- Stiffens the thin top of a gripper's hood where two cylinders are fastened to it; it sits underneath. 200 a year.
- Datum: centre of the hood's underside, x across the hood. The underside is flat out to x = ±107, where the hood bends down.
- A piston rod, M16 × 1.5, is screwed in at the centre from below and pushes up with 3.5 kN.
- Four M10 screws from below, 50.9 mm from the centre on the x and y axes, hold the hoist above. They pull up with about 1.2 kN in all. Their heads are 10 mm high.
- A moving crosshead comes up to 25.7 mm below the underside, and its own screw heads to 15.7 mm.
- Hoses pass down at (70, 100) and (70, 135), through 20 mm holes.

The load has to reach the hood's bends, where the sheet is stiff. A plate 206 mm long does that and leaves 4 mm at each end for the weld.

Taken as a beam on its ends, it sees at most 4.7 kN × 206 / 4 = 242 N m in the middle. Less its three holes there, the section is about 101 mm wide and 12.7 mm thick: 89 MPa in S355. That thickness also leaves 3 mm above the crosshead's screw heads, and 3 mm between the hoist's screw heads and the crosshead.

The outline is 139 mm wide at the middle and 36 mm at the ends, as the bending moment falls, and stays clear of the hoses. It is a flat laser-cut blank with the centre hole tapped M16 × 1.5 and four 11 mm holes for the hoist's screws.

The part in FreeCAD (millimetres):

```python
"""Hood beam. It takes the push of the jaws' piston rod and the pull of the hoist out to the hood's bends.

z = 0 is the beam's own underside; its top, z = 12.7, lies against the hood's underside.
"""

import math
import FreeCAD as App
import Part
from FreeCAD import Vector

HEAVY = 12.7
CLEAR = {3: 3.4, 4: 4.5, 6: 6.6, 8: 9, 10: 11, 12: 13.5, 20: 22}
HOIST_CYLINDER = (80, 93, 43, 503, 72, 10, 45, 0, 20, 12)
HOIST_TURN = -45
GRIP_CYLINDER = (80, 95.5, 104, 17, 72, 10, 20, 17, 16, 28)
HOOD_BEAM = (103, 18, 72)


def polar(radius, angle):
    return radius * math.cos(math.radians(angle)), radius * math.sin(math.radians(angle))


HOIST_SCREWS = [polar(HOIST_CYLINDER[4] / math.sqrt(2), HOIST_TURN + 45 + 90 * k) for k in range(4)]


def rounded_plate(thickness, *corners):
    """A plate on z = 0: corners (x, y, radius)."""
    points = [Vector(x, y, 0) for x, y, radius in corners]
    plate = Part.Face(Part.makePolygon(points + points[:1])).extrude(Vector(0, 0, thickness))
    for x, y, radius in corners:
        if radius:
            middle_of_edge = Vector(x, y, thickness / 2)
            edges = [e for e in plate.Edges if e.CenterOfMass.distanceToPoint(middle_of_edge) < 0.01]
            plate = plate.makeFillet(radius, edges)
    return plate


reach, end, middle = HOOD_BEAM
half = [(reach, -end, 6), (reach, end, 6), (0, middle, 20)]
beam = rounded_plate(HEAVY, *half, *[(-x, -y, r) for x, y, r in half])

holes = [Part.makeCylinder(GRIP_CYLINDER[8] / 2, HEAVY + 2, Vector(0, 0, -1))]  # M16 x 1.5
for x, y in HOIST_SCREWS:
    holes.append(Part.makeCylinder(CLEAR[10] / 2, HEAVY + 2, Vector(x, y, -1)))
beam = beam.cut(holes)

result = beam
Part.show(result)
```
